This housing closes the cable opening at the back of a robot's base and holds the robot's plugs and two circuit boards, out of the way of coolant, to IP65. The base's rear face is 250 mm high and narrows from 254 mm at the foot to 245 mm at the top, round an opening of 216 × 204 mm; the boards measure 96 × 140 mm, with six M3 holes at 86 mm across and 65 mm steps, and 48 × 30 mm, with two holes 38 mm apart. A plug panel of 112 × 212 × 3 mm goes on the outside over a 1 mm gasket, its sockets lie within 84 × 196 mm and reach 16 mm in from its outer face, the housing needs an earth point inside, and 1,000 are built a year.

Boards and sockets side by side keep the box shallow. It is 244 × 246 mm and only 31 mm deep, with the panel window on one half and the boards on the other. The window is cast 86 × 198 mm. Draft narrows it to 85.5 × 197.5 mm at the outer face, which leaves 1.5 mm over the sockets' 84 × 196 mm for casting tolerance. Cast at 84 × 196 mm, it would narrow to 83.5 × 195.5 mm, 0.5 mm too small for them before any tolerance.

It is a cored sand casting in aluminium A356. Eight board posts and a thicker earth post are cast in one with the back, which a folded box would need as separate parts. The side walls are 7 mm thick, with 1.5° of draft, and the back is 5 mm thick.

The joint face is milled flat for its gasket. The back, where the panel's gasket lies, is cast with 2.5 mm of stock and milled flat too, 31 mm from the joint, because a 1 mm gasket can't be trusted to seal on rough sand-cast metal. The board posts are faced 20 mm from the joint, and their M3 holes end inside the back wall, so they open no leak.

Four M5 screws pass through solid corners, with their heads sunk 6 mm. They stand 200 and 226 mm apart, which is wide for a gasket, so the seal has to be tested with a water jet. Six M4 threads along the window's two long sides hold the panel. They run right through the back, so their screws go in with thread locker; without it, water would follow the threads inside. The earth post stands 2.8 mm clear of the nearest of these threads. With the post 6 mm further from the boards, that thread would run into it and end 6 mm deep, just where an M4 × 10 screw ends under 3 mm of panel and 1 mm of gasket, so that screw could bottom before it squeezes the gasket. The harness designer is asked to make the lead to the earth post 6 mm longer, to reach it where it stands.

The part in FreeCAD (millimetres):

```python
"""Connector box. The origin is the middle of its joint face; z runs away from the robot's base to the box's back, and y upward."""

import math
import FreeCAD as App
import Part
from FreeCAD import Vector

Z = Vector(0, 0, 1)


def corners(x, y, z=0):
    return [Vector(i * x, j * y, z) for i in (-1, 1) for j in (-1, 1)]


PITCH = {3: 0.5, 4: 0.7, 5: 0.8, 6: 1, 8: 1.25, 10: 1.5, 12: 1.75, 16: 2}
TAP_DRILL = {3: 2.5, 4: 3.3, 5: 4.2, 6: 5, 8: 6.8, 10: 8.5, 12: 10.2, 16: 14}
CLEARANCE = {3: 3.4, 4: 4.5, 5: 5.5, 6: 6.6, 8: 9, 10: 11, 12: 13.5, 16: 17.5}
COUNTERBORE = {3: 6.5, 4: 8, 5: 10, 6: 11, 8: 15, 10: 18, 12: 20}
STOCK, DRAFT = 2.5, 1.5  # on machined faces of castings; degrees
GASKET = 1


class Bolts:
    """A group of screws. Their threads begin at the points, and their heads bear grip further along way."""

    def __init__(self, points, way, size, length, grip, sunk=0, through=0):
        self.points = points
        self.way = way
        self.size = size
        self.length = length
        self.grip = grip
        self.sunk = sunk  # depth of the counterbores
        self.through = through  # thickness of a wall that is tapped through

    @property
    def thread(self):
        return self.through or self.length - self.grip + 2 * PITCH[self.size]

    @property
    def drilled(self):
        return self.through or self.thread + 2.5 * PITCH[self.size]


BOX_WIDE, BOX_HIGH, BOX_DEEP, BOX_WALL = 244, 246, 31, 5
BOX_BOLTS = Bolts(corners(100, 113, -GASKET), Z, 5, 35, BOX_DEEP + GASKET - 6, 6)
PANEL_AT = (60, 0)
PANEL_THICK = 3
PANEL_WINDOW = (86, 198)  # at its inner end; draft narrows it by 0.5 toward the outer face
# these go in with thread locker, which seals their threads through the back
PANEL_BOLTS = Bolts([Vector(x, y, BOX_DEEP) + Vector(*PANEL_AT, 0) for x in (-50, 50) for y in (-88, 0, 88)], Z, 4, 10, PANEL_THICK + GASKET, through=BOX_WALL)
BOARD_THICK = 1.6
BOARD_LEVEL = 20
RESOLVER_BOARD_AT = (-52, 22)
RESOLVER_BOARD_HOLES = [Vector(x, y, 0) for x in (-43, 43) for y in (-65, 0, 65)]
MEMORY_BOARD_AT = (-52, -82)
MEMORY_BOARD_HOLES = [Vector(-19, 0, 0), Vector(19, 0, 0)]
BOARD_BOLTS = Bolts([Vector(*at, BOARD_LEVEL) + p for at, holes in ((RESOLVER_BOARD_AT, RESOLVER_BOARD_HOLES), (MEMORY_BOARD_AT, MEMORY_BOARD_HOLES)) for p in holes], -Z, 3, 6, BOARD_THICK)
EARTH_WASHER = (10, 5.3, 0.6)
RING_TERMINAL = 0.8
BOX_EARTH_AT = Vector(0, -92, 14)
BOX_EARTH_BOLT = Bolts([BOX_EARTH_AT], -Z, 5, 10, EARTH_WASHER[2] + RING_TERMINAL)


def rounded(points, radius, z, inset=0):
    """A wire at height z round a right-angled, counterclockwise outline with rounded corners, moved inward by inset."""
    arcs = []
    for k, p in enumerate(points):
        u = (points[k - 1] - p).normalize()
        v = (points[(k + 1) % len(points)] - p).normalize()
        turn = v.cross(u).z  # 1 at outer corners, -1 at inner ones
        r = radius - turn * inset
        centre = p + (u + v) * radius + Z * z
        arcs.append((centre - v * r, centre - (u + v) * (r / math.sqrt(2)), centre - u * r))
    edges = []
    for k, (start, middle, end) in enumerate(arcs):
        edges.append(Part.Arc(start, middle, end).toShape())
        edges.append(Part.LineSegment(end, arcs[(k + 1) % len(arcs)][0]).toShape())
    return Part.Wire(edges)


def drafted(points, radius, z, height):
    """A rounded outline, drawn upward from z with draft."""
    inset = height * math.tan(math.radians(DRAFT))
    return Part.makeLoft([rounded(points, radius, z), rounded(points, radius, z + height, inset)], True, True)


def rectangle(wide, high, x=0, y=0):
    return [Vector(x + i * wide / 2, y + j * high / 2, 0) for i, j in ((-1, -1), (1, -1), (1, 1), (-1, 1))]


def fillet_top(shape, z, radius):
    return shape.makeFillet(radius, [e for e in shape.Edges if e.CenterOfMass.z > z - 0.1])


def clear(*groups):
    """Clearance holes, with their counterbores."""
    holes = []
    for b in groups:
        for p in b.points:
            holes.append(Part.makeCylinder(CLEARANCE[b.size] / 2, b.grip + 1, p - b.way, b.way))
            if b.sunk:
                holes.append(Part.makeCylinder(COUNTERBORE[b.size] / 2, b.sunk + 1, p + b.way * b.grip, b.way))
    return holes


def tap(*groups):
    holes = []
    for b in groups:
        r, core = b.size / 2, TAP_DRILL[b.size] / 2
        for p in b.points:
            if b.through:
                holes.append(Part.makeCylinder(r, b.through + 2, p - b.way * (b.through + 1), b.way))
            else:
                holes.append(Part.makeCylinder(r, b.thread + 1, p - b.way * b.thread, b.way))
                holes.append(Part.makeCylinder(core, b.drilled, p - b.way * b.drilled, b.way))
    return holes


def box_opening():
    """The inside of the box at its joint face, which leaves lugs for the screws."""
    x, y = BOX_WIDE / 2 - BOX_WALL - 2, BOX_HIGH / 2 - BOX_WALL - 2
    lug = BOX_BOLTS.points[-1]
    lug_x, lug_y = lug.x + 6 - 15, lug.y + 6 - 15
    return [Vector(i, j, 0) for i, j in (
        (x, -lug_y), (x, lug_y), (lug_x, lug_y), (lug_x, y),
        (-lug_x, y), (-lug_x, lug_y), (-x, lug_y), (-x, -lug_y),
        (-lug_x, -lug_y), (-lug_x, -y), (lug_x, -y), (lug_x, -lug_y))]


def box_skin():
    skin = drafted(rectangle(BOX_WIDE, BOX_HIGH), 8, -STOCK, BOX_DEEP + 2 * STOCK)  # joint face and back are both milled
    return fillet_top(skin, BOX_DEEP + STOCK, 3)


def box_room():
    """The core, which leaves the posts for the boards and the earth screw standing."""
    floor = BOX_DEEP - BOX_WALL
    room = fillet_top(drafted(box_opening(), 4, -STOCK, floor + STOCK), floor, 2.5)
    posts = []
    for points, r in ((BOARD_BOLTS.points, 4), ([BOX_EARTH_AT], 5.5)):
        for p in points:
            posts.append(Part.makeCone(r, r + 0.5, floor + 1 - p.z + 1.5, p - Z * 1.5))
    return room.cut(posts)


def panel_window():
    return drafted(rectangle(*PANEL_WINDOW, *PANEL_AT), 8, BOX_DEEP - BOX_WALL - 4, BOX_WALL + 14)


box = box_skin().cut(box_room()).cut(panel_window())

# mill the joint face and the back, then the tops of the posts
box = box.common(Part.makeBox(BOX_WIDE, BOX_HIGH, BOX_DEEP, Vector(-BOX_WIDE / 2, -BOX_HIGH / 2, 0)))
box = box.cut([Part.makeCylinder(6, 3, p, -Z) for p in (*BOARD_BOLTS.points, BOX_EARTH_AT)])

box = box.cut(clear(BOX_BOLTS) + tap(PANEL_BOLTS, BOARD_BOLTS, BOX_EARTH_BOLT))

result = box.removeSplitter()
Part.show(result)
```
